- Magnet body of a spring-applied holding brake. Energised, it must pull a steel armature (46 to 112 mm across, 6 mm thick) over 0.2 mm against 1,060 N of springs.
- Datum: pole face and shaft axis, angles from the horizontal.
- Coil: potted ring, 64.2 to 85.8 mm across, 19 mm long. Its leads leave at 90°, centred 3.5 mm behind the pole face, in a 4.9 mm sleeve and are fixed to it.
- Six springs, 7.5 mm outside, 18.2 mm long with the armature away, on a 99 mm circle from 15°.
- On the same circle: three M5 screws at 45°, 165° and 285° hold the armature's guides; three M5 screws at 105°, 225° and 345° pass through to the motor's plate, with their heads on the pole face. The armature's rim is notched round both, 8.2 mm wide at the guides and 10 mm at the heads.
- The back seats in a 112 mm bore. A 42 mm hub turns in the middle.
- 6,000 a year.

The body is the magnet's iron, so it is solid mild steel, turned from hollow bar with rim, pole face and bore in one chucking. It is 111.94 mm outside, 44 mm in the bore and 26 mm long.

A window from 64 to 86 mm, 20 mm deep, takes the coil and leaves two ring poles. With 1.25 T in the inner pole, I expect about 970 N there and 500 N at the outer one, clear of the springs' 1,060 N. The 6 mm back wall then carries about 1.6 T where it is narrowest.

The springs sit in the broad outer pole, in pockets 8 mm across and 18 mm deep. This leaves 2.5 mm of steel on either side of each pocket.

The lead slot is open to the pole face. A closed hole would not let the coil drop in with its sleeve attached. The body is blackened.

The part in OpenSCAD (millimetres):

```openscad
// Brake body. The shaft axis is Z; z = 0 is the back, and the pole face is at z = 26. Angles run from +X towards +Y.

$fn = 192;

LEAD_IN = 0.5;
PITCH = 0.8;  // M5
CLEARANCE = 5.5;  // M5
FLANGE_T = 14;
STATOR_HOUSING_L = 156;
PLATE_T = 11;
MIDDLE_AT = FLANGE_T + STATOR_HOUSING_L;
BRAKE_AT = MIDDLE_AT + PLATE_T;
RIM_BORE = 112;
BRAKE_OD = RIM_BORE - 0.06;
BRAKE_BORE = 44;
BRAKE_BODY_L = 26;
WINDOW_ID = 64;
WINDOW_OD = 86;
WINDOW_DEPTH = 20;
BRAKE_PCD = 99;
SPRING_START = 15;
SPACER_START = 45;
BRAKE_SCREW_START = 105;
SPRING_POCKET_D = 8;
SPRING_POCKET = 18;
SPACER_THREAD = 11;
BRAKE_LEAD_D = 5;
BRAKE_LEAD_AT = 203.5;
POLE_AT = BRAKE_AT + BRAKE_BODY_L;
eps = 0.01;


module circle_of(d, count, start = 0) {
    for (k = [0 : count - 1])
        rotate([0, 0, start + 360 * k / count])
            translate([d / 2, 0, 0])
                children();
}

module tube(bore, outside, z0, z1, c = 0) {
    rotate_extrude()
        if (c > 0)
            polygon([
                [bore / 2 + c, z0], [outside / 2 - c, z0],
                [outside / 2, z0 + c], [outside / 2, z1 - c],
                [outside / 2 - c, z1], [bore / 2 + c, z1],
                [bore / 2, z1 - c], [bore / 2, z0 + c]
            ]);
        else
            translate([bore / 2, z0])
                square([(outside - bore) / 2, z1 - z0]);
}

// A blind tapped hole below z = 0, with its tap drill three pitches deeper.
module tapped(d, pitch, depth) {
    core = (d - pitch) / 2;
    deep = depth + 3 * pitch;
    rotate_extrude()
        polygon([
            [0, eps], [d / 2, eps], [d / 2, -depth], [core, -depth],
            [core, -deep], [0, -deep - core * tan(20)]
        ]);
}

difference() {
    tube(BRAKE_BORE, BRAKE_OD, 0, BRAKE_BODY_L, LEAD_IN);
    tube(WINDOW_ID, WINDOW_OD, BRAKE_BODY_L - WINDOW_DEPTH, BRAKE_BODY_L + eps);

    // springs
    circle_of(BRAKE_PCD, 6, SPRING_START)
        translate([0, 0, BRAKE_BODY_L - SPRING_POCKET])
            cylinder(d = SPRING_POCKET_D, h = SPRING_POCKET + eps);

    // spacers
    circle_of(BRAKE_PCD, 3, SPACER_START)
        translate([0, 0, BRAKE_BODY_L])
            tapped(5, PITCH, SPACER_THREAD);

    // brake screws
    circle_of(BRAKE_PCD, 3, BRAKE_SCREW_START)
        translate([0, 0, -eps])
            cylinder(d = CLEARANCE, h = BRAKE_BODY_L + 2 * eps);

    // open to the pole face, so that the coil drops in with its leads
    translate([0, BRAKE_OD / 2 + eps, BRAKE_BODY_L])
        rotate([90, 0, 0])
            linear_extrude((BRAKE_OD - WINDOW_OD) / 2 + 1 + eps)
                hull()
                    for (side = [-1, 1])
                        translate([0, side * (POLE_AT - BRAKE_LEAD_AT)])
                            circle(d = BRAKE_LEAD_D);
}
```
